When a loaded drone lands hard, its two skids try to spread. We need a cross-member between the left and right legs, one pair of legs at the front and one at the rear: 40,000 a year.

At the cross-member's height the legs' centre lines are 402 mm apart. Each leg is a 28 mm round tube that leans inward by 6 degrees toward the top. The rear legs also lean forward by 20 degrees. Moulded clamps, still to be drawn, will grip the leg and the last 20 mm or so of your part. On the rear one hangs a small radar of 160 g, whose spring clip fits a 20 mm round bar.

With a foot scrubbing sideways, plan for a pull of 1,300 N. The push is lower. Mud, fertiliser and washing are normal.

The load is a straight pull or push and the radar's clip asks for 20 mm round, so a round tube does the job. I use the same one front and rear: 6061-T6, 20 mm by 1 mm wall.

The section is 59.7 mm², so 1,300 N gives 22 MPa. In compression the 368 mm length would buckle only near 13.6 kN. Strength would allow less wall, but 1 mm leaves something for the clamps to grip and for stones to hit. It weighs about 60 g.

Both ends are sawn square, 17 mm from the legs' centre lines. A leaning leg comes within about 15.1 mm of that line at the tube's edge, so nearly 2 mm stays free and no end needs a mitre or a notch. Clamps that hold by grip alone would be too weak. At a friction of 0.2, 1,300 N takes a lasting squeeze of 1,300 / (2 × 0.2) = 3,250 N on each end. The small screws of a moulded clamp keep up perhaps 1,500 N once the plastic has crept, which holds only 600 N. So the tube has a 4.3 mm hole through both walls 10 mm from each end, the two parallel, for an M4 screw through clamp and tube. I ask the clamps' designer for a matching hole, 27 mm from the leg's centre line and square to the plane of the two legs. The screw then bears on the walls with 1,300 / (2 × 4 × 1) = 163 MPa and the section left carries 25 MPa, both under the 276 MPa at which 6061-T6 yields.

It is powder-coated outside, after drilling. Powder hardly reaches into the 18 mm bore, so the clamps should also cover the ends against mud and fertiliser.

The model, in CadQuery:

```python
"""Brace."""

import math
import cadquery as cq

SKID_D = 28
SKID_X = 221
SKID_SPLAY = 6
BRACE_D, BRACE_WALL, BRACE_Z, BRACE_SET_BACK = 20, 1, 203, 17
BRACE_HOLE, BRACE_HOLE_IN = 4.3, 10  # for an M4 screw through clamp and tube, and how far from the end


def tan(angle):
    return math.tan(math.radians(angle))


BRACE_L = round(2 * (SKID_X - (BRACE_Z - SKID_D / 2) * tan(SKID_SPLAY) - BRACE_SET_BACK))

holes = (
    cq.Workplane("XZ")
    .pushPoints([(side * (BRACE_L / 2 - BRACE_HOLE_IN), 0) for side in (1, -1)])
    .circle(BRACE_HOLE / 2)
    .extrude(BRACE_D, both=True)
)

brace = (
    cq.Workplane("YZ", origin=(-BRACE_L / 2, 0, 0))
    .circle(BRACE_D / 2)
    .circle(BRACE_D / 2 - BRACE_WALL)
    .extrude(BRACE_L)
    .cut(holes)  # parallel, through both walls
)

result = brace
```
